A compressor's screw unit and its 235 kg motor form one rigid line on rubber mounts. We need the housing that joins them round their jaw coupling, 300 times a year. Measure z from the screw unit's face.

- Screw unit at z 0: six M12 threads on a 180 mm circle, the first 30° from horizontal; a centring rim 127.92 mm in diameter stands up to z 26.5.
- Motor at z 230: IEC 200L B35 flange, 400 mm across, spigot 300 × 5 mm, four M16 bolts on a 350 mm circle at 45°.
- The two shafts must run in line.
- Coupling: 105 mm in diameter. Its rubber spider, at z 92 to 120, must be visible for inspection, yet no finger may reach the coupling.
- An air filter's 4 mm bracket is clamped behind the two upper motor bolts; its cut-out has a radius of 156 mm.
- Torque: 100 N m, 230 N m at peak.

Two shafts have to stay in line across 230 mm, and the coupling between them must be out of reach. One closed casting does both. I chose grey iron, cast in sand, since 300 a year pays for a pattern but not for a permanent mould.

The body is a cone with an 8 mm wall, growing from about 230 to 296 mm outside. Its slope of about 10° lets the pattern draw easily. Both flanges are 18 mm thick. A 128 mm bore fits the screw unit's rim and a 300 mm recess takes the motor's spigot; both are turned. The recess is 6 mm deep, 1 mm more than the spigot, so the flange faces meet.

At peak torque each M12 screw sees 230 / 0.09 / 6 = 430 N sideways, which is little. The screws' seats and the back of the motor flange are faced, so heads and bracket lie flat.

Twelve 10 mm holes in two rows show the spider. They are too narrow for a finger, and the coupling is more than 60 mm behind them.

CAD program (build123d, mm):

```python
"""Bell."""

import math
from functools import cache
from typing import NamedTuple
from build123d import *

def circle_of(radius, count, start=0):
    return [(radius * math.cos(a), radius * math.sin(a)) for a in (math.radians(start + 360 * k / count) for k in range(count))]


CLEAR = {4: 4.5, 5: 5.5, 6: 6.6, 8: 9, 10: 11, 12: 13.5, 16: 18.5}
DRILL_POINT = 140
STOCK = 3
HEAVY_STOCK = 4
SEAL_COVER_R = 64
DRIVE_FLANGE_R = 115
DRIVE_BOLT_R = 90
DRIVE_BOLTS = circle_of(DRIVE_BOLT_R, 6, 30)
MOTOR_FLANGE_R = 200
MOTOR_BOLT_R = 175
MOTOR_SPIGOT = 300
BELL_L, BELL_WALL, BELL_FLANGE_T, BELL_R, BELL_RECESS = 230, 8, 18, 148, 6
SIGHT_HOLE, SIGHT_PITCH = 10, 16  # to see the spider through; too narrow for a finger
CUT = Mode.SUBTRACT
UP = (Align.CENTER, Align.CENTER, Align.MIN)
X = Vector(1, 0, 0)
Z = Vector(0, 0, 1)


def rounds(d, places, z0, z1, plane=Plane.XY, mode=Mode.ADD):
    """Cylinders at places on a plane, from z0 to z1 along its normal."""
    with Locations(*[plane.location * Pos(x, y, min(z0, z1)) for x, y in places]):
        Cylinder(d / 2, abs(z1 - z0), align=UP, mode=mode)


def disc(d, z0, z1):
    rounds(d, [(0, 0)], z0, z1)


def outline(*corners, plane=Plane.XY):
    """A polygon; a corner with a third number is rounded to that radius."""
    with BuildSketch(plane) as sketch:
        Polygon(*[corner[:2] for corner in corners], align=None)
        for u, v, radius in (corner for corner in corners if len(corner) == 3):
            fillet(sketch.vertices().sort_by_distance((u, v, 0))[0], radius)
    return sketch.sketch


def turned(*profile, x=0, mode=Mode.ADD):
    """A profile of (radius, z), revolved about z or its parallel at x."""
    revolve(outline(*profile, plane=Plane.XZ.shift_origin((x, 0, 0))), Axis((x, 0, 0), Z), mode=mode)


class Holes(NamedTuple):
    """Like holes, drilled d from their mouths along a way; a thread (major diameter, pitch) or a reamed size goes as deep as finished."""
    title: str
    mouths: list
    way: Vector
    d: float
    depth: float
    finished: float = 0
    thread: tuple = ()
    reamed: float = 0
    seat: float = 0  # a spot face at the mouth


def level(places, z, plane=Plane.XY):
    """Places on a plane as points, z above it."""
    return [plane.from_local_coords((x, y, z)) for x, y in places]


def drill_point(d, angle=DRILL_POINT):
    """Drills over 25 cut a flat floor."""
    return d / 2 / math.tan(math.radians(angle / 2)) if d <= 25 else 0


def hole_of(row, angle):
    r, wide = row.d / 2, row.thread[0] if row.thread else row.reamed
    with BuildPart() as hole:
        turned((0, 0), (r, 0), (r, row.depth), (0, row.depth + drill_point(row.d, angle) * (row.reamed != row.d)))
        if row.finished:
            disc(wide, 0, row.finished)
        if row.seat:
            disc(row.seat, -2 * HEAVY_STOCK, 0)
    return hole.part


def drill(table, angle=DRILL_POINT):
    with BuildPart(mode=Mode.PRIVATE) as drilled:
        add([Plane(mouth, z_dir=row.way) * hole for row in table for hole in [hole_of(row, angle)] for mouth in row.mouths])
    add(drilled.part, mode=CUT)


BELL_BACK = BELL_L - BELL_FLANGE_T
BELL_HOLES = [Holes("airend screws", level(DRIVE_BOLTS, 0), Z, CLEAR[12], BELL_FLANGE_T + 1),
              Holes("motor bolts", level(circle_of(MOTOR_BOLT_R, 4, 45), BELL_BACK), Z, CLEAR[16], BELL_FLANGE_T + 1),
              Holes("sight holes", [(BELL_R - 10, u * SIGHT_PITCH / 2, BELL_L / 2 + v * SIGHT_PITCH) for u in (-1, 1) for v in range(-3, 3)], -X, SIGHT_HOLE, 26)]
BELL_CUTS = [((0, -20), (2 * BELL_R, 0)), ((0, BELL_L), (2 * BELL_R, BELL_L + 20)), ((0, 0), (SEAL_COVER_R, BELL_L)), ((0, BELL_L - BELL_RECESS), (MOTOR_SPIGOT / 2, BELL_L)),
             ((0, BELL_FLANGE_T), (DRIVE_BOLT_R + 11, BELL_L)), ((BELL_R + 7, BELL_BACK - 2 * HEAVY_STOCK), (2 * BELL_R, BELL_BACK)), ((MOTOR_FLANGE_R, 0), (2 * BELL_R, BELL_L))]


@cache
def bell_pattern():
    """As cast, with the motor's end on the parting."""
    low, top, floor, back = -HEAVY_STOCK, BELL_L + HEAVY_STOCK, BELL_FLANGE_T + STOCK, BELL_BACK - STOCK
    hole, rim, inside = SEAL_COVER_R - HEAVY_STOCK, MOTOR_FLANGE_R + HEAVY_STOCK, BELL_R - BELL_WALL
    with BuildPart() as casting:
        turned((hole - 1, low), (DRIVE_FLANGE_R - 1, low, 2), (DRIVE_FLANGE_R, floor, 40), (BELL_R, back, 6), (rim, back, 2), (rim + 1, top), (inside + 1, top),
               (inside, back, 40), (DRIVE_FLANGE_R - BELL_WALL, floor, 6), (hole, floor, 2))
    return casting.part


def turn_off(cuts):
    for (r0, z0), (r1, z1) in cuts:
        turned((r0, z0), (r1, z0), (r1, z1), (r0, z1), mode=CUT)


with BuildPart() as bell:
    add(bell_pattern())
    turn_off(BELL_CUTS)
    drill(BELL_HOLES)

result = bell.part
```
